Each folding leg of a portable water cannon must stay open until someone with gloves on releases it. This part is the bolt that slides in the leg and enters the fixed yoke.

Distances are from the leg's hinge axis, along the leg:
- Yoke: face at 15, with a hole 8.2 in diameter and 5.5 deep.
- Leg: bore 10 in diameter, from 15 to 57.
- Spring: 9 mm outside, behind the part; it needs 21 mm when the leg is locked.
- Pull peg: 4 mm, grooved at its middle to grip a drilled hole, crosswise through the part at 30, free to move 5.5 outward.
- Load: a sideways jet tries to fold the leg with up to 75 N m.
- Wet, gritty, never oiled.

Needed: 200 a year.

Wet grit and no oil call for stainless steel, and the load calls for a strong one: 17-4PH, bought as bar already aged to H1025, so that nothing is heat treated after turning. It cuts more slowly than 303, but the whole part is one turned piece with a drilled cross hole.

The nose is 8 mm in diameter and 4.8 long. Its shoulder lands on the yoke's face while the tip is still 0.7 short of the hole's floor, so dirt there doesn't keep it out. Drawn back 5.5, the tip clears the face by 0.7.

The load acts about 12.6 mm from the hinge: 75 / 0.0126 = 6 kN, or 118 MPa of shear on the nose. Soft 303 yields in shear at about 140, so the margin there is narrow. The nose bends too: 6 kN at 2.4 mm from its root is 14.4 N m, or 286 MPa, and soft 303 yields at about 240. So in soft 303 the nose would be overloaded by about a fifth. 17-4PH aged to H1025 yields at about 1000, or 580 in shear: 3.5 times the bending stress and 4.9 times the shear. The nose still can't be thinner, since it would be slack in the yoke's 8.2 hole, and the lock is to be tested at full load.

The body is 9.85 in the 10 mm bore, loose enough to slide with grit in it. It ends at 36, which leaves the spring its 21 mm. The 4 mm cross hole holds the peg by a press fit.

CAD program (CadQuery, mm):

```python
"""Lock pin, turned from stainless 17-4PH bar aged to H1025: soft 303 would yield at the nose."""

import cadquery as cq

KNUCKLE_W = 30
LOCK_D = 10
LOCK_NOSE = 8
LOCK_STROKE = 5.5
LOCK_KNOB_AT = 30
LOCK_TAIL = 36

face = KNUCKLE_W / 2
start = face - LOCK_STROKE + 0.7

pin = (
    cq.Workplane("XY", origin=(0, 0, start))
    .circle(LOCK_NOSE / 2)
    .extrude(face - start)
    .faces(">Z")
    .workplane()
    .circle((LOCK_D - 0.15) / 2)
    .extrude(LOCK_TAIL - face)
    .faces("<Z or >Z")
    .edges()
    .chamfer(0.5)
)

knob_hole = (
    cq.Workplane("YZ")
    .center(0, LOCK_KNOB_AT)
    .circle(4 / 2)
    .extrude(LOCK_D, both=True)
)

result = pin.cut(knob_hole)
```
